An air tank of 13.8 bar needs its two ends closed, and one design should serve top and bottom. That makes 6,000 a year.

The tank wall is a rolled steel tube, 610 mm outside and 600 mm inside, up to 1 percent out of round. Pressure pushes each end off with 390 kN. A threaded boss of 35 mm outside diameter sits at the centre. At the bottom it is the drain, so water must run to it. A supporting tube, 440 mm inside and 450 mm outside, stands against the bottom end and must meet an even curve away from any tight bend. On the top end, a lifting eye with an 80 mm foot is centred 95 mm off the axis.

The end may stand out at most 200 mm from the tube, boss excluded. Rust may take 0.5 mm from the inside. Joints are not radiographed.

A shallow dish with a 610 mm crown radius and a 37 mm knuckle would need 6.0 mm of P355 here. A 2:1 form, with a 550 mm crown and a 105 mm knuckle outside, needs 4.0 mm, so 5 mm plate leaves room for rust. Spinning thins the plate, so the thinnest place must be measured. The dome stands out 170 mm.

The crown runs out to a radius of 247 mm, so the 450 mm supporting tube and the lifting eye both land on an even curve.

The rim steps in to a lip that enters the tube by 21 mm with 0.6 mm of play a side. Its last 10 mm is coned in by 2.5 mm to find its way into an oval tube. The step stops the head and leaves a groove for the girth weld, which the lip backs. The knuckle starts 18 mm from the tube's end, clear of that weld.

A disc is spun over a mandrel, centred by its 35.4 mm boss hole, then the lip is rolled in and trimmed.

The model, in FreeCAD:

```python
"""Head."""

from math import acos, atan, cos, pi, sin, sqrt, tan
import FreeCAD as App
import Part
from FreeCAD import Vector

WALL = 5  # the head and the tank's tube
TANK_R = 305
BORE_R = TANK_R - WALL
CROWN_R = 550
KNUCKLE_R = 105
FLANGE_L = 18
STEP_L, STEP_R = 10, 11  # the rim steps in to a lip that backs the girth weld
LIP_L, LIP_PLAY = 20, 0.6  # play a side, for a spun lip in a rolled shell
LEAD_L, LEAD_IN = 10, 2.5  # the lip's coned end enters a shell that is 1% out of round
STEP_Z = STEP_R * tan(atan((WALL + LIP_PLAY) / STEP_L) / 2) - sqrt(LIP_PLAY * (2 * (STEP_R - WALL) - LIP_PLAY))
CROWN_Z = FLANGE_L - sqrt((CROWN_R - KNUCKLE_R) ** 2 - (TANK_R - KNUCKLE_R) ** 2)  # centre of the crown
KNUCKLE_ARC = acos((TANK_R - KNUCKLE_R) / (CROWN_R - KNUCKLE_R))
END_HOLE = 35.4


def head_line(out):
    """A head's inside from lip to end hole, moved outwards by out, as edges in the XZ plane."""
    lip = BORE_R - LIP_PLAY - WALL
    lead = atan(LEAD_IN / LEAD_L)
    step = atan((WALL + LIP_PLAY) / STEP_L)
    lead_t = STEP_R * tan(lead / 2)  # from corner to tangent point
    step_t = STEP_R * tan(step / 2)
    crown_r = CROWN_R - WALL + out
    arcs = [  # centre, radius, start and end angle
        (lip - STEP_R, LEAD_L - LIP_L + lead_t, STEP_R + out, -lead, 0),
        (lip + STEP_R, STEP_Z - step_t, STEP_R - out, pi, pi - step),
        (BORE_R - STEP_R, STEP_Z + STEP_L + step_t, STEP_R + out, -step, 0),
        (TANK_R - KNUCKLE_R, FLANGE_L, KNUCKLE_R - WALL + out, 0, KNUCKLE_ARC),
        (0, CROWN_Z, crown_r, KNUCKLE_ARC, acos(END_HOLE / 2 / crown_r)),
    ]
    edges = []
    end = Vector(lip - LEAD_IN + out * cos(lead), 0, -LIP_L - out * sin(lead))
    for x, z, r, a, b in arcs:
        p, mid, q = [Vector(x + r * cos(t), 0, z + r * sin(t)) for t in (a, (a + b) / 2, b)]
        if not end.isEqual(p, 1e-6):
            edges.append(Part.LineSegment(end, p).toShape())
        edges.append(Part.Arc(p, mid, q).toShape())
        end = q
    return edges


inside = head_line(0)
outside = head_line(WALL)
lip_end = Part.makeLine(outside[0].Vertexes[0].Point, inside[0].Vertexes[0].Point)
hole_side = Part.makeLine(inside[-1].Vertexes[-1].Point, outside[-1].Vertexes[-1].Point)
profile = Part.Wire(inside + [hole_side] + outside[::-1] + [lip_end])
head = Part.Face(profile).revolve(Vector(0, 0, 0), Vector(0, 0, 1), 360)

result = head
Part.show(result)
```
